Both drive wheels of the robot hang on swinging arms, and this shaft is the hinge for the two of them. Measure everything from the robot's middle, outward to each side.

The shaft passes through two frame walls, each 4 mm thick with its outer face at 105 and a 30 mm bore. Each arm has two lined bushes of 25 mm bore; their collars' outer faces stand at 148.5 and 191.5. The arms swing 10° in all and must not wander sideways. The shaft itself must neither turn nor slide. A 4 mm keeper plate, screwed flat on the left wall's outer face with its lower edge 12.1 mm above the shaft's axis, is there to hold it.

The worst load is a blow of 1,400 N, lengthwise, on a tyre whose middle is at 218. Indoors, dry, no lubrication. 200 robots a year, one shaft in each.

One through shaft keeps both arms on one axis. It is turned from C45 bar and ground, because the lined bushes need a smooth journal.

The middle is 30 mm across, to fit the walls. At 148.4 it steps down to 25 mm journals, which end at 191.6. Each arm therefore runs between a shoulder and an end washer with 0.1 mm of play on either side. An M8 thread in each end holds the washer.

Each journal meets its shoulder in a turned relief, 2 mm wide and 0.6 mm deep, with a 0.6 mm radius. A grinding wheel can't cut a sharp corner there, and such a corner concentrates the stress. The relief is as deep as its radius: at half that depth, the radius would stand 0.07 mm out from the shoulder at the bush's bore, and take up most of the 0.1 mm of play.

The weakest section is this relief. 1,400 N × 69.6 mm = 97 N m over 1,320 mm³ gives 74 MPa, against 64 for the full journal. C45 carries that easily, even where the radius raises it locally to about 170.

A flat-bottomed slot, 3 mm deep and 4.5 wide, lies just outside the left wall. The keeper drops into it and stops both sliding and turning, so the shaft needs no weld and draws out to the side for repair.

The model, in build123d:

```python
"""Pivot shaft. Each arm runs between a shoulder and an end washer.

The origin is the robot's middle, on the shaft's axis; z points to the robot's left and y up.
"""

import math
from build123d import *

WALL_T = 4
WALL_Y = 105
ARM_Y = 170
ARM_W = 40
PIVOT_D = 30
ARM_BORE = 25
ARM_BUSH_T = 1.5
ARM_PLAY = 0.1
PIVOT_SHOULDER, PIVOT_END = (ARM_Y + s * (ARM_W / 2 + ARM_BUSH_T + ARM_PLAY) for s in (-1, 1))
KEEPER_DEEP = 3
KEEPER_SLOT = WALL_T + 0.5
RUN_FIT = 0.04
ROOT_L, ROOT_R = 2, 0.6  # relief at each journal's root: as deep as its radius, which so stays clear of the bush
PITCH = {3: 0.5, 4: 0.7, 5: 0.8, 6: 1, 8: 1.25}
DEEP_M8 = 16
DOWN = (Align.CENTER, Align.CENTER, Align.MAX)
CUT = Mode.SUBTRACT


def half_section(*points):
    """The (radius, z) outline of a round piece, ready to revolve about z."""
    with BuildSketch(Plane.XZ) as section:
        Polygon(*points, align=None)
    return section.sketch


def bore(d, depth):
    """A flat-ended hole down from each current location."""
    Cylinder(d / 2, depth, align=DOWN, mode=CUT)


def blind_hole(d, depth, point=140):
    """A drilled hole that ends in the drill's point."""
    bore(d, depth)
    with Locations((0, 0, -depth)):
        Cone(0, d / 2, d / 2 / math.tan(math.radians(point / 2)), align=DOWN, mode=CUT)


def blind_thread(d, depth):
    """A tapped hole; the tap drill runs three pitches deeper."""
    bore(d, depth)
    blind_hole(d - PITCH[d], depth + 3 * PITCH[d])


def both_ends(half):
    return [(r, -z) for r, z in half[::-1]] + half


r, journal = (PIVOT_D - RUN_FIT) / 2, (ARM_BORE - RUN_FIT) / 2
root = journal - ROOT_R
with BuildPart() as shaft:
    revolve(half_section(*both_ends([(r, PIVOT_SHOULDER - 0.3), (r - 0.3, PIVOT_SHOULDER), (root, PIVOT_SHOULDER), (root, PIVOT_SHOULDER + ROOT_L - ROOT_R), (journal, PIVOT_SHOULDER + ROOT_L),
                                     (journal, PIVOT_END - 1), (journal - 1, PIVOT_END), (0, PIVOT_END)])), Axis.Z)
    fillet([e for e in shaft.edges().filter_by(GeomType.CIRCLE) if abs(e.radius - root) < 0.01], ROOT_R)
    with Locations(Pos(0, 0, PIVOT_END), Pos(0, 0, -PIVOT_END) * Rot(180, 0, 0)):
        blind_thread(8, DEEP_M8)
    with Locations((0, PIVOT_D / 2 - KEEPER_DEEP, WALL_Y + WALL_T / 2)):  # slot for the keeper, as DIN 15058
        Box(PIVOT_D, PIVOT_D, KEEPER_SLOT, align=(Align.CENTER, Align.MIN, Align.CENTER), mode=CUT)

result = shaft.part
```
